Inside a column, a bronze nut climbs an upright Tr18 screw. This part carries its lift out through a slot to a slide on the column's front, and ends the upward travel. Distances are from the screw's axis, heights from the top of the nut's collar.

- Nut: body 25 mm across, 34 mm high, above a 29 mm collar. It must not turn in the part; cranking reaches 8.6 N m.
- Chamber: 32 mm wide up to 12 mm ahead of the axis, then narrowing to 24 mm at 16 mm.
- Slot: 20 mm wide with round ends, through a wall from 21.5 to 25 mm ahead, its edges broken by 0.3 mm. Its upper end is the stop, reached when it is 80 mm above the collar.
- Slide: flat back 27 mm ahead; two M6 screws at heights 46 and 66 mm reach 11 mm in.
- Load: 150 N when raising, 5.6 kN against the stop.
- Yearly need: 150.

The load path is short: collar, block, tongue, slot end. I mill all of it from one piece of 6061.

The block is 29 mm wide, to pass the 32 mm chamber, and its shoulder stops 11 mm ahead of the axis, before the chamber narrows. From there a 19.4 mm tongue runs through the slot to the slide. The tongue is as high as the block, 80 mm, and its round ends suit the slot's end. Once bedded in at the stop, it bears on 19.4 x 2.9 mm of wall: 5,600 / 56 = 100 MPa, which the profile stands.

The nut sits in a 25.04 mm seat, 35 mm deep, with retaining compound, and an M5 set screw from behind keeps it from turning. Above it a 20 mm hole clears the screw. The two M6 threads lie up there for a reason: their 15 mm drill holes would break into the wider nut seat.

The model, in OpenSCAD:

```openscad
// Nut carrier. Sits on the nut's collar; its tongue passes through the column's slot.

$fn = 96;

MODULE = 45;
SCREW_X = -20;
SCREW_D = 18;
NUT_D = 25;
NUT_L = 34;
CARRIER_H = 80;
CARRIER_W = 29;
CARRIER_BACK = 19;
CARRIER_SHOULDER = 11;
TONGUE_W = 19.4;
CARRIER_SCREWS_Z = [46, 66];
SLIDE_GAP = 2;
SLIDE_BACK = -MODULE - SLIDE_GAP;
PITCH = 1;      // M6
TAP_DRILL = 5;  // M6
LEAD_IN = 0.4;
TONGUE_END = SLIDE_BACK - SCREW_X;
eps = 0.01;

// A hole that starts at z = 0 and runs up into the piece.
module bore(d, depth) {
    translate([0, 0, -eps])
        cylinder(d = d, h = depth + eps);
}

module fitted(d, depth) {
    bore(d, depth);
    translate([0, 0, -eps])
        cylinder(r1 = d / 2 + LEAD_IN + eps, r2 = d / 2, h = LEAD_IN + eps);
}

// A blind thread with its deeper core hole.
module tapped(d, depth) {
    bore(d, depth);
    bore(TAP_DRILL, depth + 2 * PITCH);
}

module tongue() {
    translate([TONGUE_END, 0, 0])
        rotate([90, 0, 90])
            linear_extrude(-TONGUE_END - CARRIER_SHOULDER + eps)
                hull()
                    for (z = [TONGUE_W / 2, CARRIER_H - TONGUE_W / 2])
                        translate([0, z])
                            circle(d = TONGUE_W);
}

difference() {
    union() {
        translate([-CARRIER_SHOULDER, -CARRIER_W / 2, 0])
            cube([CARRIER_SHOULDER + CARRIER_BACK, CARRIER_W, CARRIER_H]);
        tongue();
    }

    // nut seat
    fitted(NUT_D + 0.04, NUT_L + 1);

    // screw way
    bore(SCREW_D + 2, CARRIER_H + eps);

    // set hole
    translate([CARRIER_BACK, 0, NUT_L / 2])
        rotate([0, -90, 0])
            bore(5, CARRIER_BACK - NUT_D / 2 + 1);

    // slide holes
    for (z = CARRIER_SCREWS_Z)
        translate([TONGUE_END, 0, z])
            rotate([0, 90, 0])
                tapped(6, 13);
}
```
